- A second tie between the two upright arms of a measuring portal, below its bridge.
- The arms' inner faces are 430 mm apart and 88 mm deep, with flush backs. Take the midpoint between them, at the tie's lower edge, as datum.
- Each arm's back offers two M4 threads, at x ±220 mm, 11 and 33 mm up.
- Bottles pass below the datum, so nothing may hang under it. The bridge starts 90 mm above it.
- It has to go in after the arms are fixed, and must not force them apart.
- The whole portal is lifted by hand, so weight counts.
- Damp hall, wiped down. One per gauge, 40 gauges a year.

The arms are already fixed when this piece goes in, so it must slip between them and take its hold elsewhere. The body is 429.4 mm long, 0.3 mm short at each end. A 6 mm thick strip along the back runs on past both ends as 13 mm ears, which lie on the arms' backs and take the M4 screws in 4.5 mm holes.

I mill it from 6061 bar, 44 mm high. A pocket from below, 410 x 80 mm and 40 mm deep, leaves a 4 mm top and front and ends of nearly 10 mm. That brings it from 4.8 kg solid to about 1.3 kg.

The pocket opens downward, so the top and front stay plain and nothing collects inside. The stepped ends and the deep pocket are why it is milled and not folded from sheet: the faces come out square to the arms.

CAD program (build123d, mm):

```python
"""Cross member."""

from functools import cache
from build123d import *

UP, DOWN = (0, 0, 1), (0, 0, -1)
RIGHT = (1, 0, 0)
BACK = (0, 1, 0)
SIDES = (1, -1)  # the arm at +x and the arm at -x
CLEAR = {3: 3.4, 4: 4.5, 5: 5.5, 6: 6.6, 8: 9, 10: 11}
GAP = 430
HEAD_FRONT, HEAD_BACK = -42, 46
WALL = 10
CROSS_H = 44
CROSS_WALL, CROSS_END, CROSS_PLAY = 4, 10, 0.3  # it slips in between the arms
CROSS_EAR, CROSS_SCREWS = (13, 6), (11, 33)  # and is screwed to their backs by an ear at each end


def at(origin, z=UP, x=None):
    return Location(Plane(origin, x_dir=x, z_dir=z))


def block(xs, ys, zs, mode=Mode.ADD):
    with Locations((min(xs), min(ys), min(zs))):
        Box(*(abs(b - a) for a, b in (xs, ys, zs)), align=Align.MIN, mode=mode)


def holes(mouths, way, d, depth):
    """way points out of the face."""
    with Locations(*[at(p, way) for p in mouths]):
        Cylinder(d / 2, depth, align=(Align.CENTER, Align.CENTER, Align.MAX), mode=Mode.SUBTRACT)


def pocket(centre, way, x, w, h, r, depth):
    with BuildSketch(Plane(centre, x_dir=x, z_dir=way), mode=Mode.PRIVATE) as s:
        SlotOverall(w, h) if 2 * r == h else RectangleRounded(w, h, r)
    extrude(s.sketch, depth, dir=-Vector(way), mode=Mode.SUBTRACT)


HEAD_D = HEAD_BACK - HEAD_FRONT
CROSS_ROOM = (GAP - 2 * CROSS_END, HEAD_D - 2 * CROSS_WALL, 10, CROSS_H - CROSS_WALL)  # open underneath


@cache
def make_cross_member():
    half, back = GAP / 2, HEAD_D / 2
    with BuildPart() as p:
        block((CROSS_PLAY - half, half - CROSS_PLAY), (-back, back), (0, CROSS_H))
        block((-half - CROSS_EAR[0], half + CROSS_EAR[0]), (back, back + CROSS_EAR[1]), (0, CROSS_H))
        pocket((0, 0, 0), DOWN, RIGHT, *CROSS_ROOM)
        holes([(s * (half + WALL / 2), back + CROSS_EAR[1], z) for s in SIDES for z in CROSS_SCREWS], BACK, CLEAR[4], CROSS_EAR[1])
    return p.part


result = make_cross_member()
```
